Two of these hold the ends of a sliding table's guideway. Datum: the lead screw's axis and the bracket's inner face.

- Rails: two, 16 mm round, level with the screw, 62 to each side, with an M6 screw into each end from behind. Their heights must agree; their spacing is set by running the table to each end.
- Screw bearing: a housing with a 25.8 spigot and four M4 screws on a 48 circle, from the inner side.
- Motor, at one end only: four M5 screws on a 47.14 square, from behind.
- Floor: 78 below the axis, with M6 bolts 20 inward of the face, 96 to each side.
- Casing: a wall 12.8 behind the inner face at the end without the motor, and 103.8 behind it at the motor's end; 112 free to each side.

The screw pushes with up to 360 N. Wash water drips here. 600 a year.

An L folded from 5 mm mild steel gives an upright face and a foot in one piece. Zinc plating deals with the drips. The 5 mm plate plus a 6 mm screw head takes 11 of the 12.8 mm to the casing.

The rails sit in seats milled 2.5 deep after bending, so the fold's error doesn't reach them. Each seat is 0.6 longer sideways than it is high: height is fixed, and the table sets the spacing. The bearing's bore is 26. Both brackets carry the motor's threads, so they are the same part.

Two 58 × 32 windows open the lower web and leave 96 of its 212 mm width. At their lower edge 360 × 49 = 17,640 N·mm acts on 96 × 5² / 6 = 400 mm³, which is 44 MPa even if one bracket takes all the thrust.

The part in build123d (millimetres):

```python
"""Rail bracket. Its inner face is x = 0, about the lead screw."""

import math
from build123d import *

HIGH = (Align.CENTER, Align.CENTER, Align.MAX)
CUT = Mode.SUBTRACT


def sin(degrees):
    return math.sin(math.radians(degrees))


def cos(degrees):
    return math.cos(math.radians(degrees))


def corners(across, along):
    return [(x * across / 2, y * along / 2) for x in (-1, 1) for y in (-1, 1)]


def bolt_circle(d, angles=(0, 90, 180, 270)):
    return [(d / 2 * cos(a), d / 2 * sin(a)) for a in angles]


FOOT_H = 12
CLEAR = {3: 3.4, 4: 4.5, 5: 5.5, 6: 6.6, 8: 9}
THIN = 1
SKIN = 1.2
SHEET = 2
UPRIGHT_T = 3
PLATE = 5
BEND_R = {THIN: 1.5, SKIN: 1.5, SHEET: 2.5, UPRIGHT_T: 4, PLATE: 5}
ANGLE = 25
ANGLE_T = 3
FRAME_Z = FOOT_H + ANGLE_T + ANGLE
GAUGE = 15
CROSS_Y = [3, 195, 383, 441, 607]
BRACKET_BOLT_X = (-125, 216)
FLOOR_Z = FRAME_Z + SHEET
BRACKET_BOLTS = [(x, y + GAUGE) for x in BRACKET_BOLT_X for y in CROSS_Y[:2]]
HOUSING_PILOT = 26
HOUSING_PCD = 48
MOTOR_PITCH = 47.14
ROD_SEAT = 2.5
ROD_PLAY = 0.03
TRAVERSE_Y, TRAVERSE_Z, RAIL_D, RAIL_PITCH, RAIL_X = 114, 120, 16, 124, (-145, 236)
RAIL_SPOTS, RAIL_FLOAT = [(way * RAIL_PITCH / 2, 0) for way in (-1, 1)], 0.6  # the seats fix the rails' height; the table, run to each end, sets them parallel
BRACKET_W, BRACKET_FOOT, BRACKET_TOP = 212, 32, 35
BRACKET_WINDOW, BRACKET_WINDOWS = (58, 32, 8), [(-64, -33), (64, -33)]


def holes(plane, spots, d, depth):
    """Round holes from a plane down into the piece that is being built."""
    with Locations(plane), Locations(*spots):
        Cylinder(d / 2, depth, align=HIGH, mode=CUT)


def folded(t, *path):
    """The section of a sheet t thick that lies to the left of a path of square bends."""
    ways = [(Vector(b) - Vector(a)).normalized() for a, b in zip(path, path[1:])]
    lefts = [Vector(), *(Vector(-way.Y, way.X) for way in ways), Vector()]
    beside = [Vector(p) + (a + b) * t for p, a, b in zip(path, lefts, lefts[1:])]
    with BuildSketch() as section:
        Polygon(*path, *beside[::-1], align=None)
        for k in range(1, len(path) - 1):
            inside, outside = (beside[k], path[k]) if ways[k - 1].cross(ways[k]).Z > 0 else (path[k], beside[k])
            for corner, radius in ((inside, BEND_R[t]), (outside, BEND_R[t] + t)):
                fillet(section.vertices().sort_by_distance(Vector(corner))[0], radius)
    return section.sketch


def housing_seat(plane, x, y, depth):
    holes(plane, [(x, y)], HOUSING_PILOT, depth)
    holes(plane, shifted(bolt_circle(HOUSING_PCD), x, y), 4, depth)


def shifted(spots, x, y):
    return [(a + x, b + y) for a, b in spots]


def rail_seats():
    with BuildSketch() as seats, Locations(*RAIL_SPOTS):
        SlotCenterToCenter(RAIL_FLOAT, RAIL_D + ROD_PLAY)
    return seats.sketch


low, face = FLOOR_Z - TRAVERSE_Z, Plane.YZ
with BuildPart() as bracket:
    extrude(Plane.XZ * folded(PLATE, (-PLATE, BRACKET_TOP), (-PLATE, low), (BRACKET_FOOT, low)), BRACKET_W / 2, both=True)
    fillet(bracket.edges().filter_by(Axis.X).group_by(Axis.Z)[-1], 10)
    housing_seat(face, 0, 0, PLATE)
    holes(face, corners(MOTOR_PITCH, MOTOR_PITCH), 5, PLATE)
    holes(face, RAIL_SPOTS, CLEAR[6], PLATE)
    extrude(face * rail_seats(), -ROD_SEAT, mode=CUT)
    with BuildSketch(face), Locations(*BRACKET_WINDOWS):
        RectangleRounded(*BRACKET_WINDOW)
    extrude(amount=-PLATE, mode=CUT)
    holes(Plane.XY.offset(low + PLATE), [(x - RAIL_X[0], y - TRAVERSE_Y) for x, y in BRACKET_BOLTS[:2]], CLEAR[6], PLATE)

result = bracket.part
```
